A latch wire, 0.5 mm thick, has to be kept pressed into the track of a switch's plunger with roughly 0.2 to 0.7 N while it moves 0.6 mm in and out and swings 12 degrees each way about a pivot 8.25 mm above the chamber's floor. The spring that does this, 1,000,000 a year, stands in a dovetail in the plastic front wall: 4.2 mm wide at the top, 4.06 mm at the floor 7.8 mm below, with a mouth 3.6 mm wide. The wire's near side hangs about 1 mm from that wall, the lid closes the chamber at the top, and the air is damp.

Only 1 mm is free between wall and wire, so the spring is a hairpin of stainless strip, 0.08 mm thick, blanked and folded on a multi-slide. It is folded more open than it sits, which gives the preload. A leaf folded as it sits, with a turn of 177 degrees, would not press on the wire, so the fold is 16 degrees more open, a turn of 161, and the program draws it so. That puts the arm's free end 4.1 x (sin 18.6° - sin 2.6°) = about 1.1 mm further from the wall, and the wire presses it back as it goes in. One newton bends the end back by about 2 mm (0.9 in the arm, 0.85 in the fold, 0.3 in the back's free top), so the leaf presses with about 0.55 N, and with about 0.3 N once the wire has moved in and the arm has followed it by 0.54 mm.

The back is 4.16 mm wide and 6 mm tall. It drops into the dovetail freely and is about 0.08 mm tight near the floor, so it needs no other fastening. Clipped lower corners lead it in.

The arm hangs 4.1 mm down from the fold and touches the wire near its end. There the wire swings about 1.2 mm to each side, so an arm 3.1 mm wide stays behind it. The fold's inside radius is 0.32 mm, four thicknesses. At 0.7 N the fold sees 0.7 x 4.46 / 0.0033 = about 940 MPa, so the strip must be spring hard. The force itself is an estimate to be tested.

The part in CadQuery (millimetres):

```python
"""Hook leaf. Hairpin leaf: its wide back is pressed into the base's dovetail, its arm presses the hook onto the track's floor. Drawn as it is folded, not as it sits"""

import cadquery as cq
from math import asin, cos, degrees, radians, sin, tan

DRAFT = 0.5
SLOPE = tan(radians(DRAFT))
STRIP_T = 0.8
TAB_Z = 3.7
RIM_Z = 12.3
ROOM_W = 10.8
SLIDE_W = 6.2
TRACK_DEPTH = 0.6
HOOK_D = 0.5
HOOK_R = 0.5
HOOK_TIP = 1.1
TIP_CLEAR = 0.02  # the leaf presses the tip onto the floor; it is drawn just clear of the floor's highest place
LEAF_T = 0.08
LEAF_W = 3.1
LEAF_R = 0.32
LEAF_BACK = 6.5
LEAF_ARM = 4.1
LEAF_SET = 16  # degrees that the fold is more open than it sits, for the preload
PLATE_W, PLATE_H = 4.16, 6  # the leaf's back, 0.08 tight at the foot of its tapered seat
TAB_TOP = TAB_Z + STRIP_T
HOOK_Y = SLIDE_W / 2 - TRACK_DEPTH + TIP_CLEAR + HOOK_TIP + HOOK_R
LEAF_Y = ROOM_W / 2 - (RIM_Z - TAB_TOP) * SLOPE
LEAF_FOLD = 180 + DRAFT - LEAF_SET - degrees(asin((LEAF_Y + LEAF_BACK * SLOPE - HOOK_Y - HOOK_D / 2 - 2 * (LEAF_R + LEAF_T)) / LEAF_ARM))


def symmetric(*right):
    """The corners of a polygon from those of its right half."""
    return [*right, *[(-x, y) for x, y in reversed(right)]]


def arm(radius, along):
    """A point (y, z) of the arm, by its distance from the fold's centre and along the arm."""
    a = radians(180 - LEAF_FOLD)
    return (
        LEAF_T + LEAF_R + radius * cos(a) + along * sin(a),
        LEAF_BACK + radius * sin(a) - along * cos(a),
    )


strip = (
    cq.Workplane("YZ")
    .moveTo(0, 0)
    .lineTo(0, LEAF_BACK)
    .tangentArcPoint(arm(LEAF_R + LEAF_T, 0), relative=False)
    .lineTo(*arm(LEAF_R + LEAF_T, LEAF_ARM))
    .lineTo(*arm(LEAF_R, LEAF_ARM))
    .lineTo(*arm(LEAF_R, 0))
    .tangentArcPoint((LEAF_T, LEAF_BACK), relative=False)
    .lineTo(LEAF_T, 0)
    .close()
    .extrude(LEAF_W / 2, both=True)
)

plate = (
    cq.Workplane("XZ")
    .polyline(symmetric((LEAF_W / 2, 0), (PLATE_W / 2, (PLATE_W - LEAF_W) / 2), (PLATE_W / 2, PLATE_H)))
    .close()
    .extrude(-LEAF_T)
)

result = strip.union(plate)
```
